Design the body that holds two dummy eyepieces on a display microscope. No light passes through it.

Datum: the point midway between the eyepiece axes, on the face the head sits against. z runs along the eyepieces, away from that face and 35° above horizontal; y runs up the face.

On the face stands a spigot 49.2 mm wide, 25.2 mm high and 5 mm proud, with 6 mm corners, centred at y −15. The eyepieces lie parallel to z at x ±33, y 0. Each has a sleeve 23.2 mm in diameter and 12 mm long below a 44 mm collar, and weighs under 0.15 kg.

Visitors will touch it, and it is wiped with 70% ethanol. Yearly need: 200.

With only two light eyepieces to carry, this is a styled shell. I cast it in polyurethane under vacuum and paint it, since a soft mould suits 200 a year and takes the faceted form.

The body is 88 mm long and lofted through three sections. It widens from about 103 mm at the joint to 115 mm, so that at the sides it reaches 2 mm past the collars.

The recess for the spigot is 50 × 26 mm, which gives 0.4 mm of play all round for bonding. It goes with 1° of draft through a 6 mm floor, so the spigot ends 1 mm short of the hollow behind. The sleeve bores are 23.5 mm in diameter and 14 mm deep, so the collars seat before the sleeves touch bottom.

A deeper recess alone would not make the body a shell. Carried 68 mm deep, it would take out only about a sixth and leave polyurethane up to 37 mm thick above it and 34 mm beside it, and lumps like that overheat as they cure and sink as they shrink. So I split the body at the crease 55 mm from the joint, where it is largest, and hollow both parts from there to walls of 5 to 6 mm. The sleeve bores keep 5 mm round and beneath them, which grows to about 10 mm where it runs into the outer wall below. The two parts are bonded rim to rim before painting, so the seam lies in the crease. The program draws them bonded; the patterns for the two moulds are cut apart at z = 55.

CAD program (CadQuery, mm):

```python
"""Binocular head."""

import cadquery as cq

HEAD_L = 88
EYE_GAP = 66
HEAD_SECTIONS = [(0, (10, -46), (52, -14), (50, -3), (40, 2)), (55, (10, -47), (58, -6), (54, 24), (42, 34)), (HEAD_L, (10, -47), (58, -6), (56, 14), (42, 24))]
SLEEVE_D, SLEEVE_L = 23.2, 12  # standard eyepiece sleeve
SPIGOT, SPIGOT_AT = (50, 26), (0, -15)
WALL, FLOOR_T = 5, 6
# Cast in two parts, split at the crease (z = 55), hollowed from there and bonded; drawn bonded
HOLLOW_SECTIONS = [(FLOOR_T, (8, -41), (47, -11), (46, -4), (39, -1)), (55, (8, -42), (52.5, -4), (49, 21), (40, 28)), (HEAD_L - WALL, (8, -42), (52.5, -4), (51, 12), (40, 20))]


def outline(points, r, z):
    """A polygon through (u, v) at height z, with corner radius r."""
    wire = cq.Wire.makePolygon([cq.Vector(u, v, z) for u, v in points], close=True)
    return wire.fillet2D(r, wire.Vertices())


def both_sides(half):
    return half + [(-u, v) for u, v in reversed(half)]


sections = [outline(both_sides(half), 6, z) for z, *half in HEAD_SECTIONS]
head = cq.Workplane(obj=cq.Solid.makeLoft(sections, True))

inside = [outline(both_sides(half), 3, z) for z, *half in HOLLOW_SECTIONS]
hollow = cq.Workplane(obj=cq.Solid.makeLoft(inside, True))

# What the hollow leaves round and beneath the sleeve bores
bosses = (
    cq.Workplane("XY", origin=(0, 0, HEAD_L))
    .pushPoints([(s * EYE_GAP / 2, 0) for s in (-1, 1)])
    .circle((SLEEVE_D + 0.3) / 2 + WALL)
    .extrude(-SLEEVE_L - 2 - WALL)
)

spigot = (
    cq.Workplane("XY", origin=(*SPIGOT_AT, 0))
    .placeSketch(cq.Sketch().rect(*SPIGOT).vertices().fillet(6))
    .extrude(FLOOR_T + 1, taper=1)  # through the floor into the hollow
)

sleeves = (
    cq.Workplane("XY", origin=(0, 0, HEAD_L))
    .pushPoints([(s * EYE_GAP / 2, 0) for s in (-1, 1)])
    .circle((SLEEVE_D + 0.3) / 2)
    .extrude(-SLEEVE_L - 2)
)

result = head.cut(spigot).cut(hollow.cut(bosses)).cut(sleeves)
```
